A switch's snap mechanism needs one carrier on the box's front wall. Origin: cam axis, at the face that seats its stud; y points into the box, z up.

- Wall: inner face y = -26.5; 5.5 mm holes at x = -25 and 6, z = -13.
- Studs with 5 mm tails at (0, 0) and (0, 22). Stuck contacts load the first with about 500 N at z = 14.
- Main spring, 18 mm wide: up to 430 N against a face at x = -120, centred on y = 0, z = 10.75. Its 11 x 2.5 mm rod slides through and rocks up to 13 degrees.
- Lock bar, 10 x 2.5 mm, slides upright at (40, 0). Its spring stands at z = -26, round a 5 mm tongue.
- Catch spring, 9 mm wide, pushes up at (25, -19.75), z = -2.5, round a swinging 4.5 mm tongue.
- A crossbar swings up to z = -5.8 where x is -38 to 4 and y exceeds 3.
- A flat arc shield has its top at z = -4 where x is -132 to -52 and y exceeds -1.5.
- 1,500 a year, indoors.

Spring and cam push against each other with 430 N. One folded plate carries both, so that thrust closes within the part instead of passing through the wall screws.

The shelf is 2.5 mm C45, laser-cut and folded at 3.75 mm inside radius, then hardened to 30 HRC and zinc plated. A flange on the wall has two tapped M5 holes; 2.5 mm gives only three turns of thread, which the harder steel helps to hold.

An upturned ear, 26 mm wide, takes the spring. Its slot, 13 x 3.5 mm, lets the rod slide and rock. The spring reaches down to z = 1.75, but the ear is flat only from z = 3.75, and with the rod straight an unbroken bend would stand 0.6 mm in the end coil's way. The blank therefore has a window 13 mm wide through the whole bend, up to z = 3.75, where the coil is 11.3 mm wide. An unbroken bend would see 430 x 12 / (26 x 2.5² / 6) = 190 MPa; beside the window the stress is 430 x 12 / (13 x 2.5² / 6) = 381 MPa, which C45 at 30 HRC bears, as it yields above 600 MPa.

At the other end the plate folds down and back under itself. The lock bar thus runs in two slots, one above the other, and its spring stands on the lower level. A side tab takes the catch spring from below, with a slot 8.9 mm long for the swinging tongue.

The deck itself is flat, which leaves 3.3 mm over the crossbar and 1.5 mm over the arc shield.

The model, in CadQuery:

```python
"""Shelf. An angle that carries cam and fork, guides the lock bar and seats all three springs; its deck's top is z = 0"""

import cadquery as cq

SHEET = 1.5
PLATE = 2.5
COPPER = 2.5
KNEE = 2 * COPPER  # half the length of the cutter for the rod's slot
PLATE_R = 1.5 * PLATE  # inside radius of a bend in C45 or S355
STUD_TAIL = 5
TAIL_PLAY = 0.15
LENGTH = 430
WIDTH = 220
WALL = -WIDTH / 2 + SHEET
AXIS_X, AXIS_Y = -67, -82
SHELF_SCREWS = [(-92, 169), (-61, 169)]
SHELF_THREAD = 5
SHELF_Z = 182
CAM_Z = 195
STOP_R = 22
ANCHOR = 120
CRANK_COLLAR = 1
ROD_W = 11
FORK_Z = CAM_Z - CRANK_COLLAR - PLATE
ROD_Z = FORK_Z + PLATE / 2
LOCK_X = 40
LOCK_W = 10
LOCK_SEAT = 156
LOCK_TONGUE = 5
CATCH_X = -11
CATCH_COLLAR = 5.5
CATCH_Y = WALL + CATCH_COLLAR + PLATE / 2
CATCH_SEAT = (-31, -28)


def span(x0, x1, y0, y1):
    """A rectangle, by its edges."""
    return cq.Workplane("XY").moveTo((x0 + x1) / 2, (y0 + y1) / 2).rect(x1 - x0, y1 - y0)


def holes(d, places, plane="XY", depth=LENGTH):
    """Round holes that reach both ways from a plane."""
    return cq.Workplane(plane).pushPoints(places).circle(d / 2).extrude(depth, both=True)


def on_wall(screws, top):
    return [(x - AXIS_X, z - top) for x, z in screws]


screws = on_wall(SHELF_SCREWS, SHELF_Z)
left, right, back = 10 - ANCHOR, screws[1][0] + 8, LOCK_X + 18 + PLATE / 2
leg, rod, low = WALL - AXIS_Y, ROD_Z - SHELF_Z, LOCK_SEAT - SHELF_Z
seat_x, seat_y = CATCH_X + CATCH_SEAT[0] - AXIS_X, CATCH_Y - AXIS_Y
inner, outer = PLATE_R, PLATE_R + PLATE  # radii of the bends

# angle along the wall
angle = (
    cq.Workplane("YZ", origin=(left, 0, 0))
    .moveTo(leg, -21)
    .lineTo(leg, -outer)
    .tangentArcPoint((outer, outer))
    .lineTo(0, 0)
    .lineTo(0, -PLATE)
    .lineTo(leg + PLATE + inner, -PLATE)
    .tangentArcPoint((-inner, -inner))
    .lineTo(leg + PLATE, -21)
    .close()
    .extrude(right - left)
)

# arm that turns up at the anchor
anchor = (
    cq.Workplane("XZ")
    .moveTo(0, 0)
    .lineTo(-ANCHOR + inner, 0)
    .tangentArcPoint((-inner, inner))
    .lineTo(-ANCHOR, rod + 10)
    .lineTo(-ANCHOR - PLATE, rod + 10)
    .lineTo(-ANCHOR - PLATE, outer - PLATE)
    .tangentArcPoint((outer, -outer))
    .lineTo(0, -PLATE)
    .close()
    .extrude(26 / 2, both=True)
)

# arm that folds back under the lock bar
guide = (
    cq.Workplane("XZ")
    .moveTo(0, 0)
    .lineTo(back - outer, 0)
    .tangentArcPoint((outer, -outer))
    .lineTo(back, low - PLATE + outer)
    .tangentArcPoint((-outer, -outer))
    .lineTo(LOCK_X - 7, low - PLATE)
    .lineTo(LOCK_X - 7, low)
    .lineTo(back - PLATE - inner, low)
    .tangentArcPoint((inner, inner))
    .lineTo(back - PLATE, -PLATE - inner)
    .tangentArcPoint((-inner, inner))
    .lineTo(0, -PLATE)
    .close()
    .extrude(18 / 2, both=True)
)

shelf = (
    angle.union(anchor)
    .union(guide)
    .union(span(-right, right, 0, STOP_R + 10).extrude(-PLATE))
    .union(span(0, seat_x + 7, seat_y + 2, -4).extrude(-PLATE))
    .union(span(right + PLATE, seat_x + 7, seat_y - 5.5, -4).extrude(-PLATE))
    .cut(span(seat_x - 5.7, seat_x + 3.2, seat_y - 2.2, seat_y + 2.2).extrude(-PLATE))  # for the catch's tongue
    .cut(cq.Workplane("XY").box(2 * KNEE, ROD_W + 2, PLATE + 1).translate((-ANCHOR, 0, rod)))
    # window through the anchor's bend, for the main spring's end coil
    .cut(cq.Workplane("XY").box(2 * outer, ROD_W + 2, 2 * inner).translate((-ANCHOR + inner - outer, 0, 0)))
)
for z, wide in ((0, LOCK_W), (low, LOCK_TONGUE)):
    slot = cq.Workplane("XY", origin=(LOCK_X, 0, z)).rect(wide + 0.4, PLATE + 0.4).extrude(-PLATE)
    shelf = shelf.cut(slot)
shelf = shelf.cut(holes(STUD_TAIL + TAIL_PLAY, [(0, 0), (0, STOP_R)]))
shelf = shelf.cut(holes(SHELF_THREAD, screws, "XZ"))

result = shelf
```
